The front shell of our sweeper is a 1.2 mm steel deck welded to a rolled wall. On each side the deck ends in a free corner above the wheel, and it dents when someone leans there. Prop it.

Widths are from the machine's centre, depths from the deck's underside. The wall's inner face is at 323.5. An upright frame plate stands at 244 to 246.5 with its top edge at a depth of 25, and a tray lies inside it at the same level. Both are firm. The shell is lowered on from above and must come off again, so nothing may be fixed to the frame. A switch sits below, at a depth of 58.

Allow for a 200 N palm at a width of 300. It's 1,000 pieces a year.

The shell must lift off, so the prop belongs to the shell and only rests on the frame when it is pressed. It is an upright rib of 1.5 mm mild steel, laser cut and flat, welded under the deck and to the wall.

Its inner end is 24.4 mm deep and reaches over the frame plate and the tray. That leaves 0.6 mm, so the deck's height is not forced by the frame; a palm takes up the gap and then meets steel. At 200 N the section over the plate sees 200 × 53.5 / 149 = 72 MPa, under a third of yield.

Outside the frame plate the rib steps down, 1 mm clear of it, and deepens to about 44 mm at the wall, above the switch. The step's lower corner is sloped, so that it finds its way past the plate as the shell comes down.

CAD program (CadQuery, mm):

```python
"""Shell rib. It stands under the deck's free corner, over the frame plate (CHEEK in the names below) and the tray.

y is the width from the machine's centre. z counts up from the floor, with the deck's underside at 278.8.
The rib's middle plane is x = 0; in the machine it stands RIB_X ahead of the centre.
"""

import math
import cadquery as cq

SKIN = 1.2
LIGHT_GAUGE = 1.5
GAUGE = 2.5
DRUM_R = 325
DECK_Z = 280
UNDER_DECK = DECK_Z - SKIN
RIB_X = 12
CHEEK_Y = 244
CHEEK_OUT = CHEEK_Y + GAUGE
TRAY_TOP = UNDER_DECK - 25


wall, far, seat = math.sqrt((DRUM_R - SKIN) ** 2 - (RIB_X + LIGHT_GAUGE / 2) ** 2), CHEEK_OUT + 1, TRAY_TOP + 0.6
rib = (
    cq.Workplane("YZ")
    .polyline([(far - 14, UNDER_DECK), (far - 14, seat), (far, seat), (far, seat - 5), (far + 1.5, seat - 8), (wall, seat - 20), (wall, UNDER_DECK)])
    .close()
    .extrude(LIGHT_GAUGE / 2, both=True)
    .edges("|X").edges("<Y").edges("<Z")
    .fillet(2)
)

result = rib
```
